A 7-inch quadcopter needs a propeller that turns anticlockwise seen from above and lifts about 17.5 N for 0.27 N m, at about 17,700 rpm; in fast flight it reaches 21,500 rpm. It sits on a flat boss of 11 mm diameter. From there a 5 mm shaft rises 13.3 mm, with its M5 thread starting 5.5 mm up, and a lock nut 5.4 mm high with an 11.8 mm flange clamps the hub. The next propeller, of the same size, turns 191.6 mm away. Owners break blades often and expect cheap spares, also at -10 °C. First equipment takes 400 a year.

Cheap spares and a twisted shape point to injection moulding, and frost and knocks to polycarbonate. Three blades reach a radius of 88.8 mm, which leaves 14 mm to the next propeller. Their pitch is about 4 inches.

The hub is 7.5 mm high, so the nut runs on thread and the shaft still reaches through it. At 12.8 mm diameter it carries the whole nut flange. It has 1° of draft both ways from half its height, where the mould parts. The bore is 5.03 mm.

At 21,500 rpm, the 2.1 g of blade beyond 10 mm radius, centred at 43 mm, pulls with 460 N. On 25 mm² that is 18 MPa. Thrust adds roughly 30 MPa of bending at full throttle, so the margin to polycarbonate's 60 MPa needs a spin test. Blades thin from 3.4 mm near the hub to 1.4 mm at the tip, with edges of 0.5 mm that the melt can still fill.

CAD program (FreeCAD, mm):

```python
"""Propeller CCW."""

import math
import FreeCAD as App
import Part
from FreeCAD import Vector

PROP_HUB_D, PROP_HUB_H, PROP_BORE, PROP_DRAFT, BLADES = 12.8, 7.5, 5.03, 1, 3  # 5 mm propeller bore, reamed
BLADE_ROWS = [(3.5, 4.2, -4.2, 4.8, 2.8, 4.6), (10, 4.4, -4.6, 6.3, 2.3, 3.4), (18, 6.6, -7.0, 7.6, 1.4, 2.6), (28, 9.0, -8.2, 8.6, 1.4, 2.1),
              (40, 9.0, -8.4, 8.3, 1.8, 1.9), (52, 7.6, -8.0, 7.4, 2.3, 1.8), (65, 6.0, -7.0, 6.3, 2.7, 1.6), (78, 4.0, -6.0, 5.2, 3.0, 1.5),
              (88.8, 2.4, -4.4, 4.5, 3.2, 1.4)]
BLADE_EDGE, BLADE_CAMBER = 0.5, 0.04  # the edges end in the least land that the mould's parting keeps
FOIL = [(0, 0), (0.04, 0.6), (0.13, 0.9), (0.35, 1), (0.7, 0.9), (0.9, 0.6), (1, 0)]  # share of the chord, share of the thickness; full aft, so that the melt reaches the edge


def foil_line(row, hand, face):
    """Points along a blade section from the leading edge: face 1 the back, -1 the pressure side, 0 the camber line."""
    r, y_lead, y_trail, z_lead, z_trail, thick = row
    camber = BLADE_CAMBER * (y_lead - y_trail)
    return [Vector(r, hand * (y_lead + (y_trail - y_lead) * s), z_lead + (z_trail - z_lead) * s + camber * 4 * s * (1 - s) + face * (BLADE_EDGE + (thick - BLADE_EDGE) * full) / 2)
            for s, full in FOIL]


def foil_edge(points):
    curve = Part.BSplineCurve()
    curve.interpolate(Points=points, Parameters=[float(s) for s, _ in FOIL])
    return curve.toShape()


def foil(row, hand):
    back, face = foil_line(row, hand, 1), foil_line(row, hand, -1)
    return Part.Wire([foil_edge(back), Part.LineSegment(back[-1], face[-1]).toShape(),
                      foil_edge(face), Part.LineSegment(face[0], back[0]).toShape()])


def propeller(hand):
    """hand 1 turns anticlockwise seen from above. The hub has its draft both ways from half its height."""
    middle, lean = PROP_HUB_H / 2, PROP_HUB_H / 2 * math.tan(math.radians(PROP_DRAFT))
    blade = Part.makeLoft([foil(row, hand) for row in BLADE_ROWS], True, False, False, 8)
    lower = Part.makeCone(PROP_HUB_D / 2 - lean, PROP_HUB_D / 2, middle)
    upper = Part.makeCone(PROP_HUB_D / 2, PROP_HUB_D / 2 - lean, middle, Vector(0, 0, middle))
    hub = lower.fuse(upper).cut(Part.makeCylinder(PROP_BORE / 2, PROP_HUB_H))
    blades = [blade.rotated(Vector(0, 0, 0), Vector(0, 0, 1), i * 360 / BLADES) for i in range(BLADES)]
    return hub.multiFuse(blades).removeSplitter()


result = propeller(1)
Part.show(result)
```
